- Keeps two battery blocks from sliding forward in a UPS battery pack. 3,000 a year, indoors.
- Datum, mm: x from the case's middle, height from its floor, distance forward from the film round the blocks.
- Blocks: abreast and touching, each 65 wide, 2.1 kg, lowered from above.
- A foam pad behind each, its top edge 38 up, must be squeezed 1.6 as the block comes down. It then pushes with 45 N.
- Front wall: inner face 21 forward, lower edge 8.5 up. Its two feet, 1 thick with a bend radius of 1, lie on the floor from x 46 to 67.
- Rivets of 3.2 hold these feet at x ±51.5 and ±61.5, 11 forward. They can grip 2.8 more.
- Case sides: x ±68.6. On each, 13 forward, a nut stands 1.5 inward, from 9.8 to 16.2 up.
- Air enters between the feet and needs 1.4 cm².
- Transport at 3 g: 2 x (62 + 45) = 214 N forward.
- Glimpsed through a grille; must look dark.

One angle serves both blocks. It is laser cut from 2 mm DC01 and bent twice, so it needs no die of its own. Black zinc plating makes it dark behind the grille.

At 134.2 mm it spans both blocks and leaves 1.5 mm to each case side. The nuts on the sides take up all of that, so the stop is lowered behind them and slid forward under them. The foot points forward and shares the front wall's four rivets. It is 19.5 mm deep and so ends 0.5 mm short of the wall's bend.

The face reaches 20 mm over the floor. Above it, 10 mm of sheet leans away by 25 degrees. That gives 4.2 mm of lead for the 1.6 mm squeeze, and the block passes the pad's top edge before it meets the slope.

With all 214 N at the top of the face, the mean bending stress is 214 x 19 / (134 x 2² / 6) = 45 MPa. It is higher near the rivets, as only the foot's ends are held. Sheet of 1 mm would see four times as much.

Air keeps 92 x 5.7 mm, or 5.2 cm², over the foot.

The part in FreeCAD (millimetres):

```python
"""Front stop. The origin lies in the case's middle, 44 forward of the film and 6 under the floor; y points to the rear."""

import math

import FreeCAD as App
import Part
from FreeCAD import Vector

WIDTH = 145
HEIGHT = 216
BEZEL_H = 213
BEZEL_D = 25
LIP = 3
SHEET = 1.0
COVER_T = 0.8
CORNER_R = 3  # free corners that hands and leads meet
RELIEF = 2.5
RIVET_HOLE = 3.3
CASE_INSET = 2  # the cover lies this far inside the bezel's rim
FRONT_Y = BEZEL_D - LIP
COVER_X = WIDTH / 2 - CASE_INSET
COAT = 0.1  # room for the powder coat inside the cover
FRAME_X = COVER_X - COVER_T - COAT
BASE_Z = HEIGHT - BEZEL_H + CASE_INSET
FLOOR_Z = BASE_Z + SHEET
FRONT_RIVET_XS = (51.5, 61.5)
BAY_Y = 44  # face of the front stop
STOP_T, STOP_R, STOP_H = 2, 2, 20  # the face reaches this high over the floor
FLARE_L, FLARE_ANGLE = 10, 25  # the top leans away, and wedges a block against its pad as it is lowered
FRONT_STOP_FOOT = 19.5
SIDES = (-1, 1)


def folded(path, width, t, r):
    """A sheet that lies to the left of a path in the YZ plane, bent at its corners."""
    points = [Vector(0, y, z) for y, z in path]
    ways = [(b - a).normalize() for a, b in zip(points, points[1:])]
    lefts = [Vector(), *(Vector(0, -way.z, way.y) * t for way in ways), Vector()]
    backs = [p + (a + b) * (1 / (1 + a.dot(b) / t**2)) for p, a, b in zip(points, lefts, lefts[1:])]
    outline = [p + Vector(-width / 2, 0, 0) for p in points + backs[::-1]]
    sheet = Part.Face(Part.makePolygon(outline + outline[:1])).extrude(Vector(width, 0, 0))
    for point, back, a, b in zip(points[1:], backs[1:], ways, ways[1:]):
        outside, inside = (point, back) if a.cross(b).x > 0 else (back, point)
        for corner, radius in ((inside, r), (outside, r + t)):
            edge = min(sheet.Edges, key=lambda e: e.CenterOfMass.distanceToPoint(corner))
            sheet = sheet.makeFillet(radius, [edge])
    return sheet


def round_corners(piece, axis, end, t):
    """Round the free corners of the flange that ends at this place along the axis."""
    across = [e for e in piece.Edges if isinstance(e.Curve, Part.Line) and math.isclose(e.Length, t, abs_tol=1e-5)]
    return piece.makeFillet(CORNER_R, [e for e in across if abs(e.CenterOfMass.dot(axis) - end) <= t / 4])


def pierce(piece, places, d):
    """Round holes through the sheet at these places."""
    return piece.cut([Part.makeCylinder(d / 2, 6 * SHEET, place - Vector(0, 0, 4 * SHEET)) for place in places])


FRONT_RIVETS = [
    Vector(s * x, (FRONT_Y + BAY_Y) / 2, FLOOR_Z + SHEET + STOP_T) for s in SIDES for x in FRONT_RIVET_XS
]


def flared_angle(width, high, foot):
    """A block's stop: its face stands at y = 0, its foot and its flared top point to +y."""
    lean = math.radians(FLARE_ANGLE)
    tip = (FLARE_L * math.sin(lean), high + FLARE_L * math.cos(lean))
    angle = folded([tip, (0, high), (0, 0), (foot, 0)], width, STOP_T, STOP_R)
    angle = round_corners(angle, Vector(0, 0, 1), tip[1], STOP_T)
    return round_corners(angle, Vector(0, 1, 0), foot, STOP_T)


angle = flared_angle(2 * (FRAME_X - RELIEF), STOP_H - SHEET, FRONT_STOP_FOOT)
stop = angle.rotated(Vector(0, 0, 0), Vector(0, 0, 1), 180).translated(Vector(0, BAY_Y, FLOOR_Z + SHEET))
stop = pierce(stop, FRONT_RIVETS, RIVET_HOLE)

result = stop
Part.show(result)
```
